- Carries the pivot of a sprung lever that holds one drive wheel of a 260 kg indoor robot vehicle.
- Datum: the top of the vehicle's 5 mm steel base plate, straight under the pivot. The pivot axis lies 35 mm above it, across the vehicle.
- The lever is 30 mm thick, 32 mm over the flanges of its two bushes, and reaches 17 mm below the axis. It swings 5° each way.
- The pivot is a standard shoulder screw, 12 mm in diameter and 50 mm long, with a lock nut.
- The base plate ends 30 mm behind the axis, where the wheel's opening begins. It can be reached from below.
- Worst load: about 1 kN on the pivot, and a 70 N m roll moment, since the wheel stands 53 mm outboard.
- Floor dirt and damp. 200 a year.

The roll moment matters more than the 1 kN, so the pivot needs support on both sides of the lever. I mill a fork from 6061 bar; at 200 a year a casting pattern would save little on so plain a block.

The shoulder screw sets the width at 50 mm. A 32.4 mm slot leaves 0.4 mm of play over the bush flanges and two cheeks of 8.8 mm. Shared between cheeks 41 mm apart, 70 N m gives 1.7 kN on each, or about 16 MPa on the 12 mm hole.

The slot's floor is 14 mm high. At 5° the lever comes down to about 19 mm below the axis, and the floor lies 21 mm below it. The same 14 mm holds two M8 threads, 24 mm apart, for screws from under the base plate, so nothing has to be reached beneath the lever. The block is 44 mm long and so ends 8 mm short of the plate's edge.

The model, in build123d:

```python
"""Pivot block. Stands on z = 0."""

from build123d import *

BASE_Z, BASE_T = 30, 5
BASE_TOP = BASE_Z + BASE_T
PIVOT_Z = 70
PIVOT_D = 12
BLOCK_W, BLOCK_L, BLOCK_CHEEK, BLOCK_FLOOR = 50, 44, 8.8, 14
BLOCK_BOLTS = [(0, -12), (0, 12)]
DOWN = (Align.CENTER, Align.CENTER, Align.MAX)


def level(z):
    return Plane.XY.offset(z)


def block(x0, x1, y0, y1, z0, z1, mode=Mode.ADD):
    with Locations(((x0 + x1) / 2, (y0 + y1) / 2, (z0 + z1) / 2)):
        Box(abs(x1 - x0), abs(y1 - y0), abs(z1 - z0), mode=mode)


def spots(plane, points):
    """Places on one plane or on each of several."""
    return [Location(p) * Pos(*point) for p in (plane if isinstance(plane, list) else [plane]) for point in points]


def holes(plane, points, d, depth):
    with Locations(*spots(plane, points)):
        Cylinder(d / 2, depth, align=DOWN, mode=Mode.SUBTRACT)


def across(x, z=0):
    """The plane square to x: its own x is the y axis and its own y is up."""
    return Plane((x, 0, z), x_dir=(0, 1, 0), z_dir=(1, 0, 0))


pivot, inner = PIVOT_Z - BASE_TOP, BLOCK_W / 2 - BLOCK_CHEEK
with BuildPart() as part:
    block(-BLOCK_W / 2, BLOCK_W / 2, -BLOCK_L / 2, BLOCK_L / 2, 0, pivot + 14)
    block(-inner, inner, -BLOCK_L, BLOCK_L, BLOCK_FLOOR, pivot + 14, Mode.SUBTRACT)
    holes(across(BLOCK_W / 2), [(0, pivot)], PIVOT_D, BLOCK_W)
    holes(level(BLOCK_FLOOR), BLOCK_BOLTS, 8, BLOCK_FLOOR)

result = part.part
```
